In a dry piston pump, this disc clamps a soft PTFE cup seal on top of the piston and forms the piston's crown. Heights count from the top face of the cup's flat part.
- Cup: 1 mm thick, 44 mm hole. Its lip's inside widens from 56.5 mm at the datum to 58.7 mm at +4, with a 1 mm corner radius.
- Piston: a recess 44 mm across with its floor at −2, an M6 thread in the centre for a countersunk screw (head 13.4 mm), and a 4.5 mm hole, 2.6 mm deep, 12 mm off centre.
- Valve plate at +4.8 at top centre. A 5.7 mm screw head hangs 1.15 mm below it, directly above the 4.5 mm hole.
- The piston rocks up to 3.4° about a bearing 80 mm below, on a 5 mm crank throw.
- Air left above the piston costs vacuum, so fill the space. Pressure up to 7.5 bar.
- Needed: 10,000 a year.

The crown should come as close to the valve plate as the rocking allows. At 4.1 mm high it leaves 0.7 mm at top centre. The rocking raises its rim by nearly 0.3 mm just off centre, so about 0.4 mm remains. The hanging screw would still hit, so a dimple 8 mm across and 1 mm deep lies under it. A 4 mm peg below the disc enters the piston's hole and stops the dimple from turning away.

The spigot lands on the recess floor, so the screw clamps metal to metal and can't crush the PTFE. That leaves exactly the cup's 1 mm. A ridge 0.25 mm high, 51 mm across, bites into the cup and holds it.

It is a die casting in A380, tumbled and not machined. The flank widens upwards to 57.6 mm, inside the lip, and the spigot narrows downwards, so both leave the die freely. The countersink takes the screw head flush.

The model, in FreeCAD:

```python
"""Cup retainer."""

import FreeCAD as App
import Part
from FreeCAD import Vector

BORE = 60
DISH_RECESS = 1
CUP_HEEL_D = BORE - 1.8
CUP_T = 1
CUP_HOLE = 44
CUP_BEND_R = 1
RETAINER_R, RETAINER_T, BEAD_R, BEAD_H = 28.8, 4.1, 25.5, 0.25
DIMPLE_D, DIMPLE_DEPTH, PEG_D, PEG_L = 8, 1, 4, 2
INLET_X = -12

spigot, foot = CUP_HOLE / 2 - 0.15, -CUP_T - DISH_RECESS
bead = [(BEAD_R - 0.7, 0), (BEAD_R, -BEAD_H), (BEAD_R + 0.7, 0)]
profile = [
    (3.3, foot),
    (spigot - 0.1, foot),
    (spigot, 0),
    *bead,
    (CUP_HEEL_D / 2 - CUP_T, 0),
    (RETAINER_R, RETAINER_T),
    (6.72, RETAINER_T),
    (3.2, RETAINER_T - 3.52),
]
wire = Part.makePolygon([Vector(r, 0, z) for r, z in profile + profile[:1]])
retainer = Part.Face(wire).revolve(Vector(0, 0, 0), Vector(0, 0, 1), 360)

# the heel corner is the second largest circle
circles = [e for e in retainer.Edges if isinstance(e.Curve, Part.Circle)]
circles.sort(key=lambda e: e.Curve.Radius)
retainer = retainer.makeFillet(CUP_BEND_R, [circles[-2]])

# the peg keeps the dimple under the inlet valve's screw
dimple = Part.makeCone(
    DIMPLE_D / 2 - 0.3, DIMPLE_D / 2, DIMPLE_DEPTH, Vector(INLET_X, 0, RETAINER_T - DIMPLE_DEPTH)
)
peg = Part.makeCone(PEG_D / 2 - 0.1, PEG_D / 2, PEG_L, Vector(INLET_X, 0, foot - PEG_L))

result = retainer.cut(dimple).fuse(peg)
Part.show(result)
```
